The last gear before a micro servo's output carries the heaviest tooth load of the loose gears. It runs on a fixed 0.78 mm pin, above another gear whose top is the datum here. A fixed thrust face lies at 4.44 mm.

Requirements:
- be driven by a 12-tooth pinion, module 0.2 mm, shift +0.2, teeth from 0 to 1.81 mm, and reduce 2.5 : 1;
- drive a 20-tooth output wheel, module 0.3 mm, shift −0.2, face from 1.85 to 4.40 mm, again 2.5 : 1;
- both mates are 4.22 mm away on the same side, including 0.02 mm for backlash, with 25° flanks;
- a wheel beside the pin overlaps this gear's space, with its top at 0 mm;
- stay within 3.35 mm radius, and within 1.75 mm above 2.4 mm;
- survive 25 mN·m at a stall;
- 100,000 a year, light and cheap.

Start with the output mesh: 25 mN·m on a 1.2 mm pitch radius is about 21 N. An 8-tooth pinion of module 0.3 spreads it over the output wheel's full 2.55 mm face. With a form factor near 0.45 the root stress is about 60 MPa, close to acetal's yield of some 65, so a stall can only be brief. A positive shift and full round roots help the small pinion.

The 30-tooth input wheel is 6.4 mm across and 1.35 mm thick. It must clear the wheel below, so a 1.7 mm hub lifts it: only the hub meets the gear underneath, with 0.04 mm of float, and the wheels stay 0.25 mm apart.

At 4.36 mm long, the gear has a bore of about 5.5 diameters, which is moulded to 0.8 mm round a core pin held at both ends. Drilling would add an operation to every gear, and could wander off the teeth's axis. About 0.5 mm of wall is left under the pinion's roots.

CAD program (build123d, mm):

```python
"""Gear 4. Here z = 0 is the underside of the 30-tooth wheel, 0.25 mm above the brief's datum; the hub reaches down from it."""

from collections import namedtuple
from functools import cache
from math import acos, cos, degrees, pi, radians, sin, tan
from build123d import *

FLOAT, LEAD_IN = 0.04, 0.1  # end float at each thrust face, and the chamfer at each mouth
Teeth = namedtuple("Teeth", "count module shift tip foot")


def mesh(counts, module, shift, tips, feet):
    return Teeth(counts[0], module, shift, tips[0], feet[0]), Teeth(counts[1], module, -shift, tips[1], feet[1])


PRESSURE_ANGLE = 25
PINION_3, WHEEL_4 = mesh((12, 30), 0.2, 0.2, (1.25, 0.95), (0.6, 1))
PINION_4, OUTPUT_WHEEL = mesh((8, 20), 0.3, 0.2, (1.15, 0.85), (0.45, 0.8))
FACE_4 = 1.35
OUTPUT_FACE = 2.55
LAYER_GAP = 0.25


def tip_radius(teeth):
    return teeth.module * (teeth.count / 2 + teeth.tip)


THRUST_D = 1.7
PIN_BORE = 0.8
DOWN = (Align.CENTER, Align.CENTER, Align.MAX)


def polar(radius, angle):
    return radius * cos(radians(angle)), radius * sin(radians(angle))


@cache
def toothed(teeth, tooth_at):
    """An involute spur outline with full round roots, and a tooth centred on the angle tooth_at."""
    count, module, shift, _, foot = teeth
    pressure, pitch_r = radians(PRESSURE_ANGLE), module * count / 2
    base_r, foot_r, tip_r = pitch_r * cos(pressure), pitch_r - module * foot, tip_radius(teeth)

    def roll(radius):
        return acos(min(base_r / radius, 1))

    def half_angle(radius):
        return degrees((pi / 2 + 2 * shift * tan(pressure)) / count + tan(pressure) - pressure - tan(roll(radius)) + roll(radius))

    half_gap = radians(180 / count - half_angle(foot_r))
    lean = half_gap + roll(foot_r)
    root_r = foot_r * (cos(half_gap) - sin(half_gap) * (1 - sin(lean)) / cos(lean))
    radii = [foot_r + (tip_r - foot_r) * k / 5 for k in range(6)]
    with BuildSketch() as outline:
        with BuildLine():
            for k in range(count):
                middle = tooth_at + k * 360 / count
                rising, falling = ([polar(r, middle + side * half_angle(r)) for r in radii] for side in (-1, 1))
                Spline(rising)
                RadiusArc(rising[-1], falling[-1], -tip_r)
                Spline(falling)
                ThreePointArc(falling[0], polar(root_r, middle + 180 / count), polar(foot_r, middle + 360 / count - half_angle(foot_r)))
        make_face()
    return outline.sketch


def gap_at(teeth, angle):
    return toothed(teeth, angle + 180 / teeth.count)


def at(z, sketch):
    return Pos(0, 0, z) * sketch


def bore(diameter, depth):
    """A hole with a lead-in at its mouth, which is z = 0; a negative depth goes down."""
    radius, inward = diameter / 2, 1 if depth > 0 else -1
    with BuildPart() as hole:
        with BuildSketch(Plane.XZ):
            Polygon((0, 0), (radius + LEAD_IN, 0), (radius, inward * LEAD_IN), (radius, depth), (0, depth), align=None)
        revolve()
    return hole.part


lower = toothed(WHEEL_4, 180)
lower_face = FACE_4
upper = gap_at(PINION_4, 180)
upper_face = LAYER_GAP + OUTPUT_FACE
bore_d = PIN_BORE
hub = LAYER_GAP - FLOAT

with BuildPart() as gear:
    extrude(lower, lower_face, dir=(0, 0, 1))
    extrude(at(lower_face, upper), upper_face, dir=(0, 0, 1))
    if hub:
        Cylinder(THRUST_D / 2, hub, align=DOWN)
    with Locations((0, 0, -hub)):
        add(bore(bore_d, hub + lower_face + upper_face), mode=Mode.SUBTRACT)

result = gear.part
```
